A toy drone looks out through a small camera on the joint between its two body halves. This piece frames the lens and holds the camera in place. Distances are from the body's axis, along the lens.
- Camera: base 8 × 8 mm, from 23.5 to 26.0; barrel 6.2 mm in diameter, ending at 30.0. Its flexible cable leaves the top of the base at 23.8 and runs up behind the piece.
- A foam pad behind the camera, 2 mm thick when free, has 1.5 mm of room when fitted and pushes it outward.
- Body: inner face at 29 and outer face at 30 on the joint, curving back above and below; an 8.6 mm hole is split between the halves.
- The upper half is on first; the lower half then slides up over the piece.
- The lens must sit behind the rim, safe from a table top.
- No glue or screws. 100,000 a year.

The two halves can do the fastening if the piece is wider than their hole. I mould it in ABS, drawn along the lens, with an 8.4 mm ring in the hole and a 10.2 × 12.4 mm body trapped behind the skin.

The ring stands 0.25 mm proud of the egg and of the barrel's end, so a flat surface touches the rim before the lens. The bore starts at 6.5 mm and opens outward with draft, clear of the 6.2 mm barrel.

At the back, a square pocket 7.95 mm wide grips the 8 mm camera base, so both go in as one unit. The piece's back stops at 24.3, clear of the camera's cable. The foam holds the body against the inside of the skin. Because the lower half has to slide over it, the top and bottom edges are bevelled over 1.3 mm. The shell's rim rides up the bevel and squeezes the pad.

CAD program (build123d, mm):

```python
"""Lens bezel, drawn in its place in the egg-shaped body: z is the body's axis, the joint is at z = 55.5, and the lens looks along -y."""

import functools
import math
from build123d import *

EGG_R, EGG_HALF_H = 30, 48
WAIST_Z = 55.5
SKIN = 1.0
BOSS_DRAFT = 1
GRIP = 0.1  # the pocket is narrower than the camera's base by half of this
BEZEL_D, BEZEL_BORE, BEZEL_PROUD, BEZEL_BODY, BEZEL_SETBACK = 8.4, 6.6, 0.25, (10.2, 12.4), 0.8
BEZEL_LEAD_IN = (0.8, 1.3)
CAMERA_SIDE, CAMERA_BASE, CAMERA_BACK_Y = 8, 2.5, 23.5
FAR = 40


@functools.cache
def egg(inset=0.0, seam=90):
    """The egg's body, less inset all round."""
    with BuildPart() as body:
        with BuildSketch(Plane.XZ.rotated((0, 0, seam))):
            with Locations((0, WAIST_Z)):
                Ellipse(EGG_R - inset, EGG_HALF_H - inset)
            with Locations((-FAR, WAIST_Z)):
                Rectangle(2 * FAR, 4 * FAR, mode=Mode.SUBTRACT)
        revolve(axis=Axis.Z)
    return body.part


def egg_radius(z, inset=0.0):
    return (EGG_R - inset) * math.sqrt(1 - ((z - WAIST_Z) / (EGG_HALF_H - inset)) ** 2)


def turned(points, seam=45):
    """A (radius, height) polygon revolved about the egg's axis."""
    with BuildPart() as body:
        with BuildSketch(Plane.XZ.rotated((0, 0, seam))):
            with BuildLine():
                Polyline(points, close=True)
            make_face()
        revolve(axis=Axis.Z)
    return body.part


@functools.cache
def make_bezel():
    seat = Plane((0, -CAMERA_BACK_Y - CAMERA_BASE, WAIST_Z), x_dir=(1, 0, 0), z_dir=(0, -1, 0))
    front = EGG_R + BEZEL_PROUD - CAMERA_BACK_Y - CAMERA_BASE
    half, (back, along) = BEZEL_BODY[1] / 2, BEZEL_LEAD_IN
    edge_r = egg_radius(WAIST_Z + half - along, SKIN) - back
    with BuildPart() as bezel:
        with BuildSketch(seat.offset(BEZEL_SETBACK - CAMERA_BASE)):
            RectangleRounded(*BEZEL_BODY, 0.8)
        extrude(amount=front + 1, taper=BOSS_DRAFT)
        add(egg(SKIN + 0.02), mode=Mode.INTERSECT)
        # The shells' rims ride up these bevels and squeeze the camera's pad
        add(turned([(0, WAIST_Z - half - along), (edge_r - back, WAIST_Z - half - along), (edge_r + back * half / along, WAIST_Z),
                    (edge_r - back, WAIST_Z + half + along), (0, WAIST_Z + half + along)]), mode=Mode.INTERSECT)
        with BuildSketch(seat.offset(front)):
            Circle(BEZEL_D / 2)
        extrude(amount=-front + 1, taper=-BOSS_DRAFT)
        with BuildSketch(seat):
            Circle(BEZEL_BORE / 2 - 0.05)
        extrude(amount=front, taper=-BOSS_DRAFT, mode=Mode.SUBTRACT)
        fillet(bezel.edges().group_by(Axis.Y)[0], 0.3)
        with BuildSketch(seat):
            Rectangle(CAMERA_SIDE - GRIP / 2, CAMERA_SIDE - GRIP / 2)
        extrude(amount=-CAMERA_BASE, mode=Mode.SUBTRACT)
        chamfer(bezel.faces().sort_by(Axis.Y)[-1].inner_wires().edges(), 0.3)
    return bezel.part


result = make_bezel()
```
